A robotic wheelchair's hand control sits in a two-part case on a 6 mm steel arm, and this is the lower half; one is needed a year. From the rear of two 3.5 mm tapping screws in the arm, 25 mm apart and pointing outboard, the upper half's screws lie 45 and 85 mm ahead, on a centre line 3 mm outboard of the arm's outer face. That half is 127 × 70 mm in plan, ends 22 mm behind the datum, and rests on a 4 mm gasket whose underside is 42 mm up, to be squeezed to 3.4 mm. The arm's top is 9 mm up, a grommet for a 10 mm hole in a 5 mm wall goes 18 mm inboard of the centre line, level with the datum, and a hand may push with 50 N, 112 mm up.

One case doesn't pay for a mould, and this half needs a tub, a keel below it and deep bosses in one piece. I have it printed from PA12 powder, which is tough enough to take tapping screws.

The keel, 40 × 14 mm, hangs under the floor and lies against the arm. A 19 mm screw leaves 13 mm in it. A sideways push of 50 N is worst: over the 7 mm to the keel's lower edge it pulls at each screw with 425 N, 3 MPa round its thread. The tub's underside stays 1 mm above the arm.

The walls are 2.5 mm. The floor is 5 mm, because the grommet's groove asks for it.

Two hollow bosses take the upper half's screws from below, out of the weather and out of sight. They stand 3.4 mm above the rim, so the upper half lands on them and the gasket is squeezed by the same amount however hard the screws are turned.

The model, in CadQuery:

```python
"""Joystick tray.

x runs aft, y outboard from the centre line, and z up. The datum, the rear screw in the arm, meets the arm's outer face at (-10, -3, 709).
"""

import cadquery as cq

PILOT = 2.8
TAPPING_CLEAR = 4
WALL = 2.5
TUBE_D = 22
TUBE_U = 220
LAMP_ARM_T = 6
JOY_X0, JOY_X1, JOY_Y, JOY_W = -115, 12, 240, 70
JOY_Z0 = 719
JOY_SEAM = 751
JOY_GASKET, JOY_SQUEEZE = 4, 0.6
JOY_BOSS_XS, JOY_KEEL_XS, JOY_KEEL_Z, JOY_PORT = (-95, -55), (-35, -10), 709, (-10, -18)
JOY_FLOOR, JOY_GROMMET = 5, (10, 7)

JOY_KEEL_Y = TUBE_U + TUBE_D / 2 + LAMP_ARM_T - JOY_Y
JOY_LID_Z = JOY_SEAM + JOY_GASKET - JOY_SQUEEZE


def joystick_block(z, height, inset=0):
    return (
        cq.Workplane("XY", origin=((JOY_X0 + JOY_X1) / 2, 0, z))
        .rect(JOY_X1 - JOY_X0 - 2 * inset, JOY_W - 2 * inset)
        .extrude(height)
        .edges("|Z")
        .fillet(10 - inset)
    )


tray = (
    joystick_block(JOY_Z0, JOY_SEAM - JOY_Z0)
    .faces("<Z")
    .edges()
    .fillet(6)
    .cut(joystick_block(JOY_Z0 + JOY_FLOOR, JOY_SEAM - JOY_Z0, WALL))
)

keel = (
    cq.Workplane("XY", origin=(sum(JOY_KEEL_XS) / 2, JOY_KEEL_Y + 7, JOY_Z0 + 1))
    .rect(40, 14)
    .extrude(-(JOY_Z0 + 8 - JOY_KEEL_Z))
)
keel_pilots = (
    cq.Workplane("XZ", origin=(0, JOY_KEEL_Y - 1, 0))
    .pushPoints([(x, JOY_KEEL_Z) for x in JOY_KEEL_XS])
    .circle(PILOT / 2)
    .extrude(-16)
)

base = cq.Workplane("XY", origin=(0, 0, JOY_Z0))
boss_places = [(x, 0) for x in JOY_BOSS_XS]
bosses = base.pushPoints(boss_places).circle(7).extrude(JOY_LID_Z - JOY_Z0)
boss_bores = base.pushPoints(boss_places).circle(4.2).extrude(JOY_LID_Z - JOY_Z0 - 4)
boss_holes = base.pushPoints(boss_places).circle(TAPPING_CLEAR / 2).extrude(JOY_LID_Z - JOY_Z0 + 1)
port = base.pushPoints([JOY_PORT]).circle(JOY_GROMMET[0] / 2).extrude(6, both=True)

result = (
    tray.union(keel)
    .cut(keel_pilots)
    .union(bosses)
    .cut(boss_bores)
    .cut(boss_holes)
    .cut(port)
)
```
